The magnet body of a power-off brake: springs in it push an armature away, and its coil pulls the armature back. Datum: the face toward the armature; depth runs rearward.

- Armature: flat ring, 146 / 66, 0.3 away when the brake is closed.
- Coil: 116.7 / 92.3, 27 long, 600 turns, 2.5 A at 24 V; it must still lift hot at 21.6 V. Wires leave rearward through an 8 mm grommet at radius 54.3, at 0°.
- Twelve springs, 12 outside, 28 long when closed, 310 N each.
- Three M10 x 1 spacer screws on radius 66 at 30, 150, 270°, 13.7 deep, with M6 bolts through them into the shield behind.
- Shield face at 40; a 70 diameter sleeve stands 3 out of it.
- A dust ring fits a 148 rim. For service, the body slides over a 62 bearing.

The yearly call is 1,500.

The body is the magnet's iron, so I turn it from soft S235 and zinc plate it. It is 148 outside and 40 long, with a 64 bore that passes the bearing.

The coil sits in a groove from 92 to 117, 28 deep. That leaves an inner pole of 3,430 mm² and a 12 thick back, whose section at the pole is about the same.

The springs go into the outer pole, on radius 66.25, four between each two screws. With all holes taken out, that pole still has about 4,700 mm², more than the inner one. To beat 3,720 N, the inner pole needs about 1.3 T, which mild steel carries.

The pockets are 12.7 wide and 27.7 deep, so the springs are 28 long at the 0.3 gap. They leave only 1.4 of wall on either side. A 70.04 recess in the back centres the body on the sleeve.

The part in build123d (millimetres):

```python
"""Brake body."""

import math
from build123d import *

PITCH = {3: 0.5, 4: 0.7, 5: 0.8, 6: 1.0, 8: 1.25, 12: 1.75}  # ISO coarse threads
CLEAR = {3: 3.4, 4: 4.5, 5: 5.5, 6: 6.6, 8: 9.0}  # ISO 273 medium
LEAD_IN = 0.5
POINT = math.tan(math.radians(31))  # height of a 118 degree drill point over its radius
SLEEVE_D = 70
SLEEVE_PROUD = 3
THREE_ANGLES = (30, 150, 270)  # spacer screws, with the bolts through them
PILOT_PLAY = 0.04
GROMMET_D = 8
BRAKE_D, BRAKE_BORE, BRAKE_L, BRAKE_GAP = 148, 64, 40, 0.3
COIL_GROOVE = (92, 117)
COIL_GROOVE_DEPTH = 28
SPRINGS = 12
SPRING_R = 66.25
SPRING_POCKET = 12.7
SPRING_FITTED = 28
SPRING_ANGLES = [a + 120 * k / (SPRINGS // 3 + 1) for a in THREE_ANGLES for k in range(1, SPRINGS // 3 + 1)]
BRAKE_SCREW_R = 66
HOLLOW_D = 10
HOLLOW_PITCH = 1
HOLLOW_TAP = 17
HOLLOW_DRILL = 21
BRAKE_LEAD_R = 54.3


def polar(r, angle):
    return r * math.cos(math.radians(angle)), r * math.sin(math.radians(angle))


def on_circle(r, angles, z=0):
    return [(*polar(r, a), z) for a in angles]


def outline(corners, plane=Plane.XY):
    """A closed outline through corners (x, y) or (x, y, radius)."""
    with BuildSketch(plane) as sketch:
        Polygon(*[c[:2] for c in corners], align=None)
        for x, y, radius in [c for c in corners if len(c) > 2]:
            fillet(sketch.vertices().sort_by_distance((x, y, 0))[0], radius)
    return sketch.sketch


def half_section(corners):
    """The (radius, z) section of a round piece."""
    return outline(corners, Plane.XZ)


def ring_section(bore, outside, length, edge=LEAD_IN, start=0):
    r, R, end = bore / 2, outside / 2, start + length
    if not edge:
        return half_section([(r, start), (R, start), (R, end), (r, end)])
    return half_section([(r + edge, start), (R - edge, start), (R, start + edge), (R, end - edge),
                         (R - edge, end), (r + edge, end), (r, end - edge), (r, start + edge)])


def core_hole(d, pitch=None):
    return round(d - (pitch or PITCH[d]) + 0.001, 1)


def tapped(d, thread, depth, pitch=None):
    """The room of a blind tapped hole, from z = 0 downward."""
    r, core = d / 2, core_hole(d, pitch) / 2
    with BuildPart() as hole:
        revolve(half_section([(0, 0), (r + 0.3, 0), (r, -0.3), (r, -thread), (core, -thread), (core, -depth),
                              (0, -depth - core * POINT)]), Axis.Z)
    return hole.part


def under(z):
    """The plane of a face at height z that looks down; a place (x, y) is (x, -y) on it."""
    return Plane((0, 0, z), (1, 0, 0), (0, 0, -1))


def looking_down(places, z):
    return [Location(under(z)) * Pos(p[0], -p[1]) for p in places]


def brake_pilot():
    """The recess that centres the brake on the bearing sleeve, from its floor to its mouth."""
    r = (SLEEVE_D + PILOT_PLAY) / 2
    return [(r, BRAKE_L - SLEEVE_PROUD - 0.5), (r, BRAKE_L - LEAD_IN), (r + LEAD_IN, BRAKE_L)]


with BuildPart() as body:
    revolve(ring_section(BRAKE_BORE, BRAKE_D, BRAKE_L), Axis.Z)
    revolve(ring_section(*COIL_GROOVE, COIL_GROOVE_DEPTH, 0), Axis.Z, mode=Mode.SUBTRACT)
    revolve(half_section([(0, brake_pilot()[0][1]), *brake_pilot(), (0, BRAKE_L)]), Axis.Z, mode=Mode.SUBTRACT)
    with Locations(*looking_down(on_circle(SPRING_R, SPRING_ANGLES), 0)):
        Hole(SPRING_POCKET / 2, SPRING_FITTED - BRAKE_GAP)
    with Locations(*looking_down(on_circle(BRAKE_SCREW_R, THREE_ANGLES), 0)):
        add(tapped(HOLLOW_D, HOLLOW_TAP, HOLLOW_DRILL, HOLLOW_PITCH), mode=Mode.SUBTRACT)
        Hole(CLEAR[6] / 2)
    with Locations((BRAKE_LEAD_R, 0)):
        Hole(GROMMET_D / 2)

result = body.part
```
